Inside an air cylinder of 32 mm bore, this piece sits on the rod ahead of the piston and carries a magnet that outside switches must sense. Taking the rod's shoulder as datum, the rod is 11.94 mm across ahead of it, with a 0.3 mm chamfer, and 7.96 mm behind it; a rubber bumper, 24 mm across and 3 mm thick with a rim 25.2 x 0.8 mm at its back, starts at the datum and must stand 1.5 mm proud in front. The piece also carries a brittle ring magnet of 31 x 18 x 3 mm and a split guide ring 3 mm wide and 1.5 mm thick, and a flat piston clamps it from behind. The shoulder presses on it with up to 1.2 kN; 50,000 a year.

Steel would draw the magnet's field away from the switches, so the holder is aluminium, 6061-T6. It is turned, with hole, magnet seat and guide ring groove in one chucking so that they run true.

The shoulder bears on about 43 mm² round the 8 mm hole: 1,200 / 43 = 28 MPa, which this alloy carries easily.

The front recess is 1.5 mm deep, so half of the bumper stands out. An undercut 25.4 mm wide at its floor catches the rim, and no glue is needed. The guide ring's groove is 3.2 mm wide with a 28.88 mm root, which leaves 1.7 mm of metal outside the undercut.

At the back a 17.8 mm spigot centres the magnet. It is 3.2 mm long, 0.2 mm more than the magnet, so the clamping force passes through aluminium and not through the brittle ring. Overall the holder is 8 mm long and 31.6 mm across, clear of the bore.

The model, in CadQuery:

```python
"""Magnet holder. Z = 0 is its front face, which carries a bumper, and Z points to the rear.
The rod's shoulder, the brief's datum, bears on the recess floor at Z = 1.5."""

import cadquery as cq

BORE = 32
CHAMFER = 0.3
SHANK_D = 8
PISTON_D = 31.6
HOLDER_L = 8
BUMPER_D = 24
BUMPER_RECESS = 1.5
UNDERCUT_D = 25.4
UNDERCUT_W = 0.9
WEAR_W = 3
WEAR_T = 1.5
WEAR_PLAY = 0.12
WEAR_GROOVE_D, WEAR_GROOVE_W = BORE - 2 * WEAR_T - WEAR_PLAY, WEAR_W + 0.2
MAGNET_HOLE = 18
MAGNET_T = 3
MAGNET_PLAY = 0.2
MAGNET_SEAT_D, MAGNET_SEAT_L = MAGNET_HOLE - MAGNET_PLAY, MAGNET_T + MAGNET_PLAY
HOLDER_LAND = (HOLDER_L - MAGNET_SEAT_L - WEAR_GROOVE_W) / 2


def disc(d, z, length):
    """A disc of diameter d from height z up."""
    return cq.Workplane("XY", origin=(0, 0, z)).circle(d / 2).extrude(length)


def outer_groove(d, root_d, z, width):
    """The ring that cuts a square groove from the diameter d down to root_d."""
    return cq.Workplane("XY", origin=(0, 0, z)).circle(d / 2).circle(root_d / 2).extrude(width)


holder = (
    disc(PISTON_D, 0, HOLDER_L - MAGNET_SEAT_L)
    .union(disc(MAGNET_SEAT_D, 0, HOLDER_L))
    .faces(">Z").edges().chamfer(CHAMFER)
    .cut(outer_groove(PISTON_D, WEAR_GROOVE_D, HOLDER_LAND, WEAR_GROOVE_W))
    .cut(disc(SHANK_D, 0, HOLDER_L))
    .cut(disc(BUMPER_D, 0, BUMPER_RECESS))
    .cut(disc(UNDERCUT_D, BUMPER_RECESS - UNDERCUT_W, UNDERCUT_W))
)

# the rims of the front face, then the mouth of the shank hole in the recess floor
holder = holder.faces("<Z").edges().chamfer(CHAMFER)
holder = (
    holder.edges("%CIRCLE")
    .edges(cq.selectors.RadiusNthSelector(0))
    .edges("<Z")
    .chamfer(CHAMFER)
)

result = holder
```
